- Joins two folding propeller blades to a drone motor. Per unit one plate, so 3,000 a year.
- Datum: the plate's seat on the rotor, z up.
- Rotor: a flat flange 45.6 mm across, a spigot 23.96 mm across and 3 mm high, and four M5 threads on a 36 mm circle at 45 degrees to the blades' line.
- A spinning fan cover, 141 mm across, lies 0.5 mm below the seat.
- Blade pivots at x = ±40.5. Each has a steel sleeve, 11.96 mm across, that starts at z = 8, and an M6 bolt from above. An upper plate, from z = 25.3 up, holds the sleeves' other ends.
- Washers, 26 mm across, lie on the plate at z = 10. Blade roots, 15.3 mm in radius, fill z 11 to 24. Their flanks run on straight from beside the pivot, 12 mm toward the blade's tip and 15.3 mm to each side.
- Blades fold at least 90 degrees each way and must be stopped before 100.
- Loads: 3.2 kN outward at each sleeve's seat, which is this plate's share of a blade's 6.1 kN, 373 N up, 17 N m of torque.

The sleeve seats decide the material. Each is 12 mm across and 2 mm deep, and with the sleeve's chamfer 1.7 mm of it bears: 3.2 kN / (12 × 1.7) = 157 MPa. 7075-T6 carries that with a factor of about three, and the M6 bolts thread straight into it over 8 mm.

The plate is 10 mm thick and 112.6 mm long. Its ends have a radius of 15.8 mm, enough to back the washers. Below z = 5.3 only a narrower rib remains, which saves weight over the fan cover. Its belly widens to 42 mm over the rotor's flange.

Two lugs, 8 mm high, stand 0.9 mm inboard of the roots. An open blade clears them, and a folded one meets them a little past 95 degrees. The M5 heads sink into 6 mm pockets, which leave 4 mm of plate to clamp. The plate is milled from bar in two set-ups and anodised.

CAD program (build123d, mm):

```python
"""Lower hub plate."""

from math import atan2, cos, hypot, radians, sin, sqrt
from build123d import *

CLEAR = {2.5: 2.9, 3: 3.4, 4: 4.5, 5: 5.5, 6: 6.6}
SHAFT_HEAD_D = 24
SHAFT_TOP = 53.5
HUB_SEAT = 50.5
PROP_SCREW_R, PROP_SCREW_ANGLES = 18, (45, 135, 225, 315)
PIVOT_X, EYE_R, RIB_R = 40.5, 15.8, 10
LOWER_RIB, LOWER_TOP, BELLY_X, BELLY_Y = 5.3, 10, 13, 21
STOP_X, STOP_L, STOP_W, STOP_TOP = 20.6, 7.4, 16, 18
SLEEVE_D = 12
SLEEVE_SEAT = 2
HEAD_POCKET_D, HEAD_POCKET = 9.5, 6
EDGE = 0.6
UP = (Align.CENTER, Align.CENTER, Align.MIN)


def polar(r, angles):
    return [(r * cos(radians(a)), r * sin(radians(a))) for a in angles]


def turned(profile, axis=Axis.Z):
    """A ring from its (radius, height) corners."""
    with BuildPart() as ring:
        with BuildSketch(Plane.XZ if axis == Axis.Z else Plane.XY):
            Polygon(*profile, align=None)
        revolve(axis=axis)
    return ring.part


SPIGOT_BORE = SHAFT_HEAD_D
SPIGOT_RECESS = SHAFT_TOP - HUB_SEAT + 0.3
PIVOTS = [(-PIVOT_X, 0), (PIVOT_X, 0)]


def lower_rib_outline():
    """From the round ends, tangent flanks run out to the belly that lies on the rotor's flange."""
    reach = hypot(PIVOT_X - BELLY_X, BELLY_Y)
    angle = atan2(BELLY_Y, BELLY_X - PIVOT_X) - atan2(sqrt(reach ** 2 - RIB_R ** 2), RIB_R)
    quarter = [(PIVOT_X + RIB_R * cos(angle), RIB_R * sin(angle)), (BELLY_X, BELLY_Y)]
    half = quarter + [(-x, y) for x, y in quarter[::-1]]
    with BuildSketch() as rib:
        Polygon(*half, *[(-x, -y) for x, y in half], align=None)
        fillet([v for v in rib.vertices() if abs(v.X) < BELLY_X + 1], 6)
        with Locations(*PIVOTS):
            Circle(RIB_R)
    return rib.sketch


def lower_outline():
    with BuildSketch() as outline:
        SlotCenterToCenter(2 * PIVOT_X, 2 * EYE_R)
        add(lower_rib_outline())
        fillet([v for v in outline.vertices() if abs(abs(v.Y) - EYE_R) < 0.01 and abs(v.X) < PIVOT_X - 1], 8)
    return outline.sketch


def stops_outline():
    with BuildSketch() as stops:
        with Locations((-STOP_X, 0), (STOP_X, 0)):
            RectangleRounded(STOP_L, STOP_W, 2.5)
    return stops.sketch


with BuildPart() as plate:
    extrude(lower_rib_outline(), amount=LOWER_RIB)
    with Locations((0, 0, LOWER_RIB)):
        Box(130, 60, LOWER_TOP - LOWER_RIB, align=UP)
    fillet([e for e in plate.edges().filter_by_position(Axis.Z, LOWER_RIB, LOWER_RIB) if abs(e.center().X) < 60 and abs(e.center().Y) < 25], 1.5)
    extrude(lower_outline(), amount=LOWER_TOP, mode=Mode.INTERSECT)
    chamfer(plate.faces().sort_by(Axis.Z)[-1].edges(), EDGE)
    extrude(Pos(0, 0, LOWER_TOP) * stops_outline(), amount=STOP_TOP - LOWER_TOP)
    # Spigot recess, sleeve seats and screw pockets
    add(turned([(0, 0), (SPIGOT_BORE / 2 + 0.4, 0), (SPIGOT_BORE / 2, 0.4), (SPIGOT_BORE / 2, SPIGOT_RECESS), (0, SPIGOT_RECESS)]), mode=Mode.SUBTRACT)
    with Locations(*[(x, y, LOWER_TOP) for x, y in PIVOTS]):
        CounterBoreHole(3, SLEEVE_D / 2, SLEEVE_SEAT)
    with Locations(*[(x, y, LOWER_TOP) for x, y in polar(PROP_SCREW_R, PROP_SCREW_ANGLES)]):
        CounterBoreHole(CLEAR[5] / 2, HEAD_POCKET_D / 2, HEAD_POCKET)

result = plate.part
```
